Five leads leave a motor controller through a notch in the end wall of its plastic lid. Seal the notch round them.

Datum: the middle of the notch's open lower edge; y across, z up, seen from outside.
- Notch: 48 mm wide at the bottom, 46.8 at the top, 11.7 high, in a 2 mm wall. The lid stands 13.7 mm high over all.
- Below: a foam gasket, 1.3 mm thick when squeezed, on the rim of a metal case.
- Leads, all at z = 5.9: three of 5.3 mm at y = 18, 9 and 0; one of 3.5 mm at y = -12; one of 5.2 mm at y = -19.

The leads carry ring lugs or plugs when they are fitted, and the thick ones get warm at 37 A. The controller hangs under a spraying drone's arm, in mist and downwash, and is hosed daily. Four to a drone, 80,000 a year.

Warm leads and an odd-shaped hole call for a soft plug, and silicone stays soft with heat and cold. It is pressed from a weighed charge.

The plug is 48.4 mm wide and 12.3 mm high, so it is squeezed by 0.6 mm in height and by 0.4 to 1.6 mm across. It reaches 4 mm in, twice the wall's thickness, and with its flange grips the leads over 6 mm.

Outside, a flange 2 mm thick and 54 mm wide covers the notch's edges by 3 mm at each side. It runs from the lid's top to 2 mm below the case's rim, so it also shields the end of the gasket, and it stops the plug from being pushed in.

Each lead has a hole of its own at 95% of its diameter, because a shared opening would leave gaps between round leads. After pressing, the holes are slit to the edge, so that a lead can be laid in with its lug already on.

The part in CadQuery (millimetres):

```python
"""Lead seal. Plugs the lid's notch round the motor's three leads and two cables.

The middle of the notch's open lower edge is at (-62, 0, -36.66); x points out of the lid, and z up.
"""

import cadquery as cq

FOAM_SQUEEZED = 0.67
ESC_WALL = 2
ESC_RIM = -38
ESC_GASKET = 2
ESC_TOP = -23
POWER_WIRE = 5.3
DISC_CABLE = 5.2
VALVE_CABLE = 3.5
SEAL_GRIP = 0.95
LEAD_PORTS = {"U": (18, POWER_WIRE), "V": (9, POWER_WIRE), "W": (0, POWER_WIRE), "valve": (-12, VALVE_CABLE), "disc": (-19, DISC_CABLE)}
ESC_NOTCH, LEAD_PORT_Z = 48, -30.8


def outline(width, z0, z1, r):
    """A rectangle with corners of radius r on the lid's face, from z0 to z1."""
    return (
        cq.Workplane("YZ", origin=(face, 0, (z0 + z1) / 2))
        .sketch()
        .rect(width, z1 - z0)
        .vertices()
        .fillet(r)
        .finalize()
    )


TRAY_RIM_Z = ESC_RIM + FOAM_SQUEEZED * ESC_GASKET

face = -62
flange = outline(ESC_NOTCH + 6, ESC_RIM - 2, ESC_TOP, 2).extrude(2, taper=2)
plug = outline(ESC_NOTCH + 0.4, TRAY_RIM_Z, ESC_TOP - ESC_WALL + 0.6, 0.3).extrude(-4)
seal = flange.union(plug)
for y, d in LEAD_PORTS.values():
    port = cq.Workplane("YZ", origin=(face - 4, y, LEAD_PORT_Z)).circle(SEAL_GRIP * d / 2).extrude(6)
    seal = seal.cut(port)  # each is slit to the edge for laying its lead in

result = seal
```
